- One sheet of the wound iron core in a small brushless motor. Ten make a core 2.0 mm high.
- Datum: motor axis.
- Inside: glued on a 2.8 mm tube; the core rests on a 3.6 mm shoulder.
- Outside: twelve magnets turn round it, their faces at 3.63 mm radius.
- Winding: nine coils of 10 turns, 0.15 mm wire, laid in by needle over 0.06 mm of epoxy coating.
- Speed: up to 54,000 rpm, so the field alternates at 5.4 kHz.
- The ten sheets must hold together, aligned, before they are coated and wound.
- Needed: 2,400,000 a year.

At 2.4 million a year a progressive die is the only sensible tool, and it can also stack the sheets. Ten to a core gives 0.2 mm sheet, a thickness at which this steel is sold as NO20. Eddy loss goes with thickness squared, so at 5.4 kHz this loses about a third of what 0.35 mm sheet would.

The outside diameter is 7.0 mm, leaving a 0.13 mm air gap. The 2.85 mm bore leaves room for glue.

Nine teeth 0.7 mm wide end in shoes 0.4 mm deep. Each slot has about 1.2 mm² for 20 wires, which fill 0.35 mm²; the rest goes to coating and the needle's path. The mouths are 0.5 mm wide so that coated slots still admit the wire.

Three half-sheared pegs, 0.1 mm high and 0.01 mm tight, lock each sheet into the next. They sit in the yoke at the roots of three teeth, where the iron is broadest. With pegs on all ten sheets, the die would lock each core to the next one too. So every tenth sheet has three 0.35 mm through holes in place of its pegs: it still grips its neighbour's pegs, but ends the core. The program builds both sheets; its result is the one with pegs, of which a core has nine.

The model, in CadQuery:

```python
"""Stator lamination."""

from math import asin, cos, degrees, radians, sin
import cadquery as cq

STATOR_D = 7
STATOR_BORE = 2.85
YOKE_D = 3.9
SHEET_T = 0.2
PEG_D, PEG_PRESS, PEG_HEIGHT, PEG_R = 0.35, 0.01, 0.1, 1.75  # three half-sheared pegs lock each sheet into the next
TEETH, TOOTH_WIDTH, SHOE_T, SLOT_MOUTH = 9, 0.7, 0.4, 0.5


def polar(r, angle):
    return r * cos(radians(angle)), r * sin(radians(angle))


def stator_slot():
    """One slot of the stator, lying along +x."""
    r_in, r_out = YOKE_D / 2, STATOR_D / 2 - SHOE_T
    # Half angles of the slot where the parallel-sided teeth meet the yoke and the shoes
    a_in = 180 / TEETH - degrees(asin(TOOTH_WIDTH / 2 / r_in))
    a_out = 180 / TEETH - degrees(asin(TOOTH_WIDTH / 2 / r_out))
    mouth = (
        cq.Workplane("XY")
        .center(STATOR_D / 2 - SHOE_T / 2, 0)
        .rect(1.5 * SHOE_T, SLOT_MOUTH)
        .extrude(SHEET_T)
    )
    return (
        cq.Workplane("XY")
        .moveTo(*polar(r_in, -a_in))
        .threePointArc((r_in, 0), polar(r_in, a_in))
        .lineTo(*polar(r_out, a_out))
        .threePointArc((r_out, 0), polar(r_out, -a_out))
        .close()
        .extrude(SHEET_T)
        .edges("|Z")
        .fillet(0.2)
        .union(mouth)
    )


slot = stator_slot().val()

lamination = (
    cq.Workplane("XY")
    .circle(STATOR_D / 2)
    .circle(STATOR_BORE / 2)
    .extrude(SHEET_T)
    .polarArray(0, 180 / TEETH, 360, TEETH)
    .cutEach(lambda loc: slot.moved(loc))
)

pegs = (
    cq.Workplane("XY")
    .polarArray(PEG_R, 0, 360, 3)
    .circle((PEG_D + PEG_PRESS) / 2)
    .extrude(SHEET_T + PEG_HEIGHT)
)
recesses = (
    cq.Workplane("XY")
    .polarArray(PEG_R, 0, 360, 3)
    .circle(PEG_D / 2)
    .extrude(PEG_HEIGHT)
)

result = lamination.union(pegs).cut(recesses)
```
